Behind a drone's gearbox, a standard servo pushes the rod that sets the propeller's pitch. It needs a support on the firewall. Coordinates in mm: x across and y up from the propeller's axis, z forward from the firewall's face.

- Firewall: 3 mm sheet with 3.4 mm holes at x −1 and 15, y −34 and −2.
- The servo stands upright with its shaft at x 7, z 31.5 and the underside of its lugs at y −23. Its case is 20 wide and runs from 30.3 ahead of the shaft to 10.1 behind it. The lug holes are 10 apart across, 34.85 ahead and 14.65 behind.
- It pushes along z at x 0, y −4.7, with 190 N running and 0.8 kN when stalled.
- Keep clear of the 10 mm struts at x ±33, y −24, and of the motor controller below y −55.

The servo must come out upward. Ten a year.

The push runs along z, nearly level with the upper firewall holes, so most of it pulls straight on that row. It also runs close beside the screw at x −1, which takes nearly all of this: up to 690 N at stall. A shelf with a foot is the direct path, and sintered PA12 gives shelf, foot and webs in one piece that takes self-tapping screws.

- The foot is 8 mm thick with four 2.3 mm pilot holes through it.
- The shelf's top is at y −23 and it is about 8 mm thick. It reaches 71 mm forward, 5 mm past the front lug holes.
- A 41.2 × 20.8 mm window lets the servo drop in from above, with 0.4 mm all round, onto four more pilot holes.
- Side cheeks, 6 mm thick, brace the shelf above and below. They stand 22 mm apart, so the case passes between them.
- Overall width is 34 mm, 4 mm clear of the nearer strut.

A stall of the servo sets the cheeks' thickness and the screws' length:

- The push stands 18.3 mm above the shelf, so it loads the front lugs with 800 × 18.3 / 49.5 = 296 N, 45 mm ahead of the window's rear edge. With 3 mm cheeks the shelf's two sides would see 44 MPa there, and sintered PA12 breaks at about 48 MPa. Cheeks of 6 mm bring it down to 23 MPa.
- A 2.9 × 9.5 mm self-tapping screw would have only 4.2 mm of full thread in the foot and strip out at about 1 kN, too near to 690 N. So four 2.9 × 13 mm screws hold the mount: with 7.7 mm of full thread each holds about 1.8 kN, 2.6 times the pull. Their points stand 2 mm out of the foot's front, 4 mm clear of the servo's rear lugs.

The model below doesn't include the screws.

The part in build123d (millimetres):

```python
"""Pitch servo mount. A shelf on the firewall, in which the servo stands upright.
x and y are the brief's. z counts forward from the plane of the propeller's blades, so the firewall's face lies at z = -270.5."""

from build123d import *

Y_FIRE = -1000
FRAME_T = 3
PROP_Y = -1272
YOKE_Z = -191
BRIDGE_T = 6
BRIDGE_PIN = 18
PITCH_ARM = 7
MOUNT_SCREWS = [(PITCH_ARM + x, y) for x in (-8, 8) for y in (-34, -2)]  # self-tapping, 2.9 x 13, from behind the firewall
FIREWALL_Z = PROP_Y - Y_FIRE + FRAME_T / 2
BRACE_L = 30
PIVOT_GRIP = 3.4
BIG_ARM_Z = 16.6
BIG_CASE = 20
BIG_ENDS = (-30.3, 10.1)
BIG_EARS = [(x, y) for x in (-34.85, 14.65) for y in (-5, 5)]
CUT = Mode.SUBTRACT
FAR = 700


def slab(x0, x1, y0, y1, z0, z1):
    return Solid.make_box(abs(x1 - x0), abs(y1 - y0), abs(z1 - z0), Plane((min(x0, x1), min(y0, y1), min(z0, z1))))


def rod(a, b, d):
    a, b = Vector(a), Vector(b)
    return Solid.make_cylinder(d / 2, (b - a).length, Plane(a, z_dir=b - a))


def prism(points, x0, x1):
    """An outline of (y, z), drawn out across the aircraft."""
    return Solid.extrude(Face(Wire.make_polygon([(x0, y, z) for y, z in points])), (x1 - x0, 0, 0))


def spot(at, way, x_dir=None):
    """A place with its z along that way."""
    return Location(Plane(at, x_dir=x_dir, z_dir=way))


def servo_window(place, pilot):
    """The window and the four screw holes for a standard servo."""
    return [place * slab(BIG_ENDS[0] - 0.4, BIG_ENDS[1] + 0.4, -BIG_CASE / 2 - 0.4, BIG_CASE / 2 + 0.4, -12, 12), *(place * rod((x, y, -12), (x, y, 12), pilot) for x, y in BIG_EARS)]


PITCH_DECK = -BRIDGE_T / 2 - PIVOT_GRIP - BIG_ARM_Z
PITCH_SERVO_AT = spot((PITCH_ARM, PITCH_DECK, YOKE_Z - BRIDGE_PIN - BRACE_L), (0, 1, 0), (0, 0, -1))

CHEEK_T = 6  # 3 mm would come close to breaking beside the window when the servo stalls
x0, x1 = PITCH_ARM - BIG_CASE / 2 - 1 - CHEEK_T, PITCH_ARM + BIG_CASE / 2 + 1 + CHEEK_T
low, high, foot, front = MOUNT_SCREWS[0][1] - 6, MOUNT_SCREWS[1][1] + 6, FIREWALL_Z + 8, PITCH_SERVO_AT.position.Z - BIG_EARS[0][0] + 5
side = [(low, FIREWALL_Z), (high, FIREWALL_Z), (high, foot), (PITCH_DECK, foot + 9), (PITCH_DECK, front), (PITCH_DECK - 7, front), (low, front - 20)]
with BuildPart() as part:
    add(prism(side, x0, x1))
    add([slab(x0 + CHEEK_T, x1 - CHEEK_T, PITCH_DECK, FAR, foot, 0), slab(x0 + CHEEK_T, x1 - CHEEK_T, -FAR, PITCH_DECK - 8, foot, 0)], mode=CUT)
    add(servo_window(PITCH_SERVO_AT, 2.3) + [rod((*at, FIREWALL_Z), (*at, foot), 2.3) for at in MOUNT_SCREWS], mode=CUT)

result = part.part
```
